- Closes the rear of a servo motor; carries rear bearing, brake, encoder and connectors.
- Datum: joint face with the housing, shaft axis, z toward the shaft end, y up; mm.
- Housing: bore 81, free up to z = 5; M4 threads at (±40, 23), (±23, -40).
- Bearing: 35 x 11, from z = -3.5 to 7.5, must slide; a wave spring behind it needs 2.
- Brake: rear face at z = 5, recess 41 across and 3.3 deep; three M4 threads on a 64 circle at 30, 150 and 270 degrees, reached from behind.
- Three lead sockets pass through at radius 33.3, between 45 and 116 degrees.
- Encoder, 48 across: tether screws M3 at (±30, 0), seat at z = -11.2.
- Two connectors on top, 28 square, at x = ±20, z = -18.3; four M3 each, 22.6 apart; O-ring inside the screws.
- Earth terminal M4; removable cover behind.
- Loads: 116 N on the bearing, 5.3 N m from the brake.
- Dust-tight. 10,000 a year.

Bearing, brake and housing must share one axis, while the rest is bosses and pockets. So I die-cast the bell in A380 and turn spigot, brake pilot and bearing seat in one chucking.

The spigot is 80.96 across, 5 long, with an O-ring groove. The bearing seat is 35.02, so the outer ring slides, and its floor at z = -5.5 leaves the spring its 2 mm.

A floor 4 mm thick divides brake from encoder, with an arc-shaped window for the sockets. Three spokes run from hub to spigot at the brake's screws, so the brake sits on solid metal there. Those screws pass through from the encoder's side.

The platform is about 71 wide, just enough for the two connector bases side by side, which take 68. Their threads are blind, because they lie outside the O-rings and would otherwise let dust in. The side walls lean by 1 to 2 degrees for the die. Cores under the earth boss and the lower cover screws take out thick metal.

CAD program (build123d, mm):

```python
"""Rear bell."""

import functools
import math
from build123d import *

DRAFT, CORE_DRAFT, CAST_FILLET = 1, 2.5, 0.6
LEAD_IN = 0.5
PITCH = {2.5: 0.45, 3: 0.5, 4: 0.7, 5: 0.8}
CLEARANCE = {2.5: 2.9, 3: 3.4, 4: 4.5}
FLANGE_T = 9.9
HOUSING_L, HOUSING_HALF = 137.1, 44.3
CHANNEL, CHANNEL_R = 28.3, 7
GROOVE_AT = 15.6
REAR_BORE = 81
SPIGOT_L, SPIGOT_PLAY = 5, 0.04
SEAL_GROOVE_W = 2
SEAL_GROOVE_DEPTH = 1.15
SEAL_AT = 2.6
TIE_A = 40
TIE_B = 23
REAR_TIES = [(TIE_A, TIE_B), (-TIE_A, TIE_B), (-TIE_B, -TIE_A), (TIE_B, -TIE_A)]
BELL_Z = -FLANGE_T - HOUSING_L
BELL_L, LUG_T, BELL_LEAN, LUG_RIM, LUG_STEP = 34.5, 3, 1.3, 0.4, 0.15
PLATFORM_H, PLATFORM_HALF = 46.4, 36
SHELF_H, KEEL_HALF, KEEL_H, CHIN_H = 19, 19, 43, 35.8
FLUTE_DEPTH, FLUTE_HALF = 0.9, 2.2
BELL_WEB, BELL_SPIGOT_BORE, BELL_HUB_D, BELL_HUB_END, BELL_HUB_HOLE, ROOM_DRAFT = 1, 75, 42, -8, 26, 1.2
BOSS_D, SMALL_BOSS_D, COVER_BOSS = 8, 6.5, 4.8
ROOM_SIDE, ROOM_TOP, ROOM_BOTTOM = 39.5, 40, 38
LIGHTENING_AT, LIGHTENING_D, LIGHTENING_L = [(39.4, -23.6), (-39.4, -23.6)], 5.4, 19
EARTH_AT, EARTH_TOP, EARTH_THREAD, EARTH_DRILL = (-21.5, 25), -15, 8, 10
PORT_Z, PORT_APART, PORT_HOLE, PORT_DEPTH, PORT_THREAD, PORT_DRILL = -165.3, 40, 15, 8.4, 4.4, 5.2
COVER_SCREWS = [(31.5, 35.5), (-31.5, 35.5), (-38, -23), (38, -23)]
COVER_THREAD = 7
COVER_DRILL = 9
REAR_BEARING, REAR_BEARING_Z, WAVE_GAP = (15, 35, 11), -150.5, 2  # it floats in the bell
SLIDE_PLAY = 0.02
LEAD_CIRCLE = 33.3
WINDOW_W = 8
WINDOW_FROM = 48
WINDOW_TO = 113
BRAKE_PILOT_D = 41
BRAKE_PILOT_H = 2.4
MOUNT_CIRCLE = 64
MOUNT_ANGLES = (30, 150, 270)
ENCODER_Z = -159.5
ENCODER_PAD_H = 1
TETHER_T = 0.3
TETHER_SPAN = 60
TETHER_THREAD, TETHER_DRILL = 7, 9
TETHER_Z = ENCODER_Z + ENCODER_PAD_H
BASE_HOLES = 22.6


def polar(r, angle):
    return r * math.cos(math.radians(angle)), r * math.sin(math.radians(angle))


def lean(length, angle):
    return length * math.tan(math.radians(angle))


def both_sides(right):
    """The corners of an outline that is symmetric about the y axis, from those of its right half, listed upward."""
    return [*right, *[(-x, y, *r) for x, y, *r in reversed(right)]]


def drawn_in(corners, by):
    """The corners (x, y, radius) of a counter-clockwise outline, moved inward."""
    moved = []
    for (x0, y0, _), (x, y, r), (x1, y1, _) in zip([corners[-1], *corners], corners, [*corners[1:], corners[0]]):
        a, b = Vector(x - x0, y - y0).normalized(), Vector(x1 - x, y1 - y).normalized()
        step = (a + b) * by / (1 + a.dot(b))
        moved.append((x - step.Y, y + step.X, r - math.copysign(by, a.cross(b).Z)))
    return moved


def outline(corners, plane=Plane.XY):
    """A sketch through corners (x, y) or (x, y, radius)."""
    with BuildSketch(plane) as sketch:
        Polygon(*[c[:2] for c in corners], align=None)
        for radius in sorted({c[2] for c in corners if len(c) > 2}):
            places = [c[:2] for c in corners if c[2:] == (radius,)]
            fillet([v for v in sketch.vertices() if any(math.dist((v.X, v.Y), p) < 1e-6 for p in places)], radius)
    return sketch.sketch


def half_section(corners):
    """A sketch of corners (radius, z), to be revolved about z."""
    return outline(corners, Plane.XZ)


def tapped_holes(d, thread, drill):
    Hole(d / 2, thread)
    Hole((d - PITCH[d]) / 2, drill)


def from_behind(z, places):
    """Locations on a face that looks toward -z."""
    return Locations(*[Location((x, y, z), (180, 0, 0)) for x, y in places])


def roots(part, z, facing):
    """The edges at which walls rise from the floors of a casting's pockets at z; facing is the way that they look, 1 or -1."""
    level = [f for f in part.faces().filter_by(Plane.XY) if abs(f.center().Z - z) < 1e-4 and f.normal_at().Z * facing > 0]
    floors = [f for f in level if 2 * CAST_FILLET < f.bounding_box().size.X < REAR_BORE]
    walls = [f for f in part.faces() if f.geom_type != GeomType.TORUS and (f.position_at(0.5, 0.5).Z - z) * facing > 0.1]
    feet = {edge for wall in walls for edge in wall.edges()}
    return [edge for floor in floors for edge in floor.edges() if edge in feet]


def spigot_corners(bore, face, way):
    """The outside of a spigot with its O-ring groove and lead-in, from the joint face to its tip."""
    r, groove = (bore - SPIGOT_PLAY) / 2, bore / 2 - SEAL_GROOVE_DEPTH
    near, far = SEAL_AT - SEAL_GROOVE_W / 2, SEAL_AT + SEAL_GROOVE_W / 2
    steps = [(r, 0), (r, near), (groove, near), (groove, far), (r, far), (r, SPIGOT_L - LEAD_IN), (r - LEAD_IN, SPIGOT_L)]
    return [(radius, face + way * z) for radius, z in steps]


MOUNT_SCREWS = [polar(MOUNT_CIRCLE / 2, a) for a in MOUNT_ANGLES]
TETHER_ENDS = [(side * TETHER_SPAN / 2, 0) for side in (1, -1)]
BASE_SCREWS = [(i * BASE_HOLES / 2, j * BASE_HOLES / 2) for i in (1, -1) for j in (1, -1)]
BELL_INSET = LUG_STEP + lean(BELL_L - LUG_T, DRAFT)


def bell_corners(inset, side, top, bottom, round_off):
    """The bell's outline, drawn in by inset for its draft."""
    return both_sides([
        (KEEL_HALF - inset, -bottom, 1.5), (KEEL_HALF - inset, inset - CHIN_H, 3.9), (CHANNEL - inset, inset - CHIN_H, 1.5),
        (CHANNEL - inset, inset - CHANNEL, 5), (side, inset - CHANNEL, round_off), (side, SHELF_H - inset, 1.5),
        (PLATFORM_HALF - inset, SHELF_H - inset, 3.9), (PLATFORM_HALF - inset, top, 1)])


def room_corners(boss=COVER_BOSS):
    """The encoder's room at the bell's rear face; it steps in round the cover screws, far enough to back the gasket."""
    (x1, y1), (x2, y2) = COVER_SCREWS[0], COVER_SCREWS[-1]
    wall = 4.3
    keel, chin, channel, shelf, neck = KEEL_HALF - wall, CHIN_H - wall, CHANNEL - wall, SHELF_H - wall, PLATFORM_HALF - 4
    return both_sides([
        (keel, -ROOM_BOTTOM, 2), (keel, -chin, 4), (channel, -chin, 2), (channel, -channel, 5), (x2 - boss, -channel, 1.8),
        (x2 - boss, y2 + boss, 3.5), (ROOM_SIDE, y2 + boss, 2), (ROOM_SIDE, shelf, 2), (neck, shelf, 5),
        (neck, y1 - boss, 1.6), (x1 - boss, y1 - boss, 3.5), (x1 - boss, y1 + 1.4, 3.5), (x1 - boss + 1.9, ROOM_TOP, 1.3)])


def window(grow, z, inward=0):
    """A sketch of the arc through which the sockets stand."""
    with BuildSketch(Plane.XY.offset(z)) as sketch:
        with BuildLine(mode=Mode.PRIVATE) as path:
            CenterArc((0, 0), LEAD_CIRCLE - inward, WINDOW_FROM, WINDOW_TO - WINDOW_FROM)
        SlotArc(path.edge(), WINDOW_W + 2 * grow)
    return sketch.sketch


TETHER_TOP = TETHER_Z + TETHER_T - BELL_Z


@functools.cache
def bell_casting():
    """The bell with its turned outside, before the bore and the holes."""
    lug = both_sides([
        (CHANNEL, -HOUSING_HALF, 1.8), (CHANNEL, -CHANNEL, CHANNEL_R), (HOUSING_HALF, -CHANNEL, 1), (HOUSING_HALF, CHANNEL, 1),
        (PLATFORM_HALF, CHANNEL, 4), (PLATFORM_HALF, PLATFORM_H + LUG_RIM, 1)])
    pilot, hub, ring = (BRAKE_PILOT_D - SPIGOT_PLAY) / 2, BELL_HUB_D / 2, BELL_SPIGOT_BORE / 2
    nose = SPIGOT_L + BRAKE_PILOT_H
    with BuildPart() as bell:
        extrude(outline(lug), amount=-LUG_T, taper=DRAFT)
        loft([outline(bell_corners(LUG_STEP, HOUSING_HALF - LUG_STEP, PLATFORM_H, KEEL_H, 1), Plane.XY.offset(-LUG_T)),
              outline(bell_corners(BELL_INSET, HOUSING_HALF - BELL_LEAN, PLATFORM_H, KEEL_H - BELL_INSET, 4.5), Plane.XY.offset(-BELL_L))], ruled=True)
        # Flutes that carry on the housing's grooves and run out toward the cover
        for side in (1, -1):
            for y in (GROOVE_AT - 1, 1 - GROOVE_AT):
                flute = [(side * (HOUSING_HALF - FLUTE_DEPTH), y), (side * (HOUSING_HALF + FLUTE_DEPTH), y - 2 * FLUTE_HALF), (side * (HOUSING_HALF + FLUTE_DEPTH), y + 2 * FLUTE_HALF)]
                extrude(outline(flute), amount=BELL_L + 1, dir=(-side * lean(1, DRAFT), 0, -1), mode=Mode.SUBTRACT)
        # Encoder room, with the bosses for brake, tether and earth
        floor = drawn_in(room_corners(), lean(BELL_L - LUG_T, ROOM_DRAFT))
        loft([outline(room_corners(), Plane.XY.offset(-BELL_L)), outline(floor, Plane.XY.offset(-LUG_T))], ruled=True, mode=Mode.SUBTRACT)
        for places, d, top in (([(0, 0)], BELL_HUB_D, BELL_HUB_END), (TETHER_ENDS, SMALL_BOSS_D, TETHER_TOP), ([EARTH_AT], BOSS_D, EARTH_TOP)):
            with BuildSketch(Plane.XY.offset(top)):
                with Locations(*places):
                    Circle(d / 2)
            extrude(amount=-LUG_T - top, taper=-CORE_DRAFT)
        with BuildSketch(Plane.XY.offset(BELL_HUB_END)):
            with PolarLocations(MOUNT_CIRCLE / 2 + 1.2, 3, MOUNT_ANGLES[0]):
                SlotOverall(BOSS_D + 3.4, BOSS_D)
        extrude(amount=-LUG_T - BELL_HUB_END, taper=-CORE_DRAFT)
        # Spigot, bearing hub, and three spokes on which the brake sits
        revolve(half_section([
            *spigot_corners(REAR_BORE, 0, 1), (ring + 0.2, SPIGOT_L), (ring, BELL_WEB, 0.8), (hub + 0.7, BELL_WEB, 0.8), (hub + 0.5, SPIGOT_L),
            (pilot, SPIGOT_L), (pilot, nose - LEAD_IN), (pilot - LEAD_IN, nose), (0, nose), (0, 0)]), Axis.Z)
        with BuildSketch(Plane.XY.offset(SPIGOT_L)):
            with PolarLocations((hub + ring) / 2, 3, MOUNT_ANGLES[0]):
                Rectangle(ring - hub + 1, BOSS_D - 0.5)
        extrude(amount=BELL_WEB - SPIGOT_L, taper=-CORE_DRAFT)
        extrude(window(0, -LUG_T), amount=LUG_T + BELL_WEB + 1, taper=CORE_DRAFT, mode=Mode.SUBTRACT)
        # Cores under the earth boss and the lower cover screws
        for places, face, depth in (([EARTH_AT], BELL_WEB, BELL_WEB + LUG_T), (LIGHTENING_AT, 0, LIGHTENING_L)):
            with BuildSketch(Plane.XY.offset(face)):
                with Locations(*places):
                    Circle(LIGHTENING_D / 2)
            extrude(amount=-depth, taper=CORE_DRAFT, mode=Mode.SUBTRACT)
        for z, side in ((-LUG_T, -1), (BELL_WEB, 1)):
            fillet(roots(bell.part, z, side), CAST_FILLET)
    return bell.part


PORT_PLACES = [(side * PORT_APART / 2, PORT_Z - BELL_Z) for side in (-1, 1)]
PORT_SCREWS = [(x + dx, z + dz) for x, z in PORT_PLACES for dx, dz in BASE_SCREWS]
BELL_NOSE, BELL_SEAT_FLOOR = SPIGOT_L + BRAKE_PILOT_H, REAR_BEARING_Z - WAVE_GAP - BELL_Z


def on_platform(places):
    return Locations(*[Location((x, PLATFORM_H, z), (-90, 0, 0)) for x, z in places])


bore = (REAR_BEARING[1] + SLIDE_PLAY) / 2
with BuildPart() as bell:
    add(bell_casting())
    revolve(half_section([
        (0, BELL_HUB_END), (BELL_HUB_HOLE / 2, BELL_HUB_END), (BELL_HUB_HOLE / 2, BELL_SEAT_FLOOR), (bore, BELL_SEAT_FLOOR),
        (bore, BELL_NOSE - LEAD_IN), (bore + LEAD_IN, BELL_NOSE), (0, BELL_NOSE)]), Axis.Z, mode=Mode.SUBTRACT)
    with Locations(*REAR_TIES):
        Hole(CLEARANCE[4] / 2, LUG_T)
    with Locations(*[(x, y, SPIGOT_L) for x, y in MOUNT_SCREWS]):
        Hole(CLEARANCE[4] / 2, SPIGOT_L - BELL_HUB_END)
    with from_behind(-BELL_L, COVER_SCREWS):
        tapped_holes(3, COVER_THREAD, COVER_DRILL)
    with from_behind(TETHER_TOP, TETHER_ENDS):
        tapped_holes(3, TETHER_THREAD, TETHER_DRILL)
    with from_behind(EARTH_TOP, [EARTH_AT]):
        tapped_holes(4, EARTH_THREAD, EARTH_DRILL)
    with on_platform(PORT_PLACES):
        Hole(PORT_HOLE / 2, PORT_DEPTH)
    with on_platform(PORT_SCREWS):  # blind, as they lie outside the O-rings
        tapped_holes(3, PORT_THREAD, PORT_DRILL)

result = bell.part
```
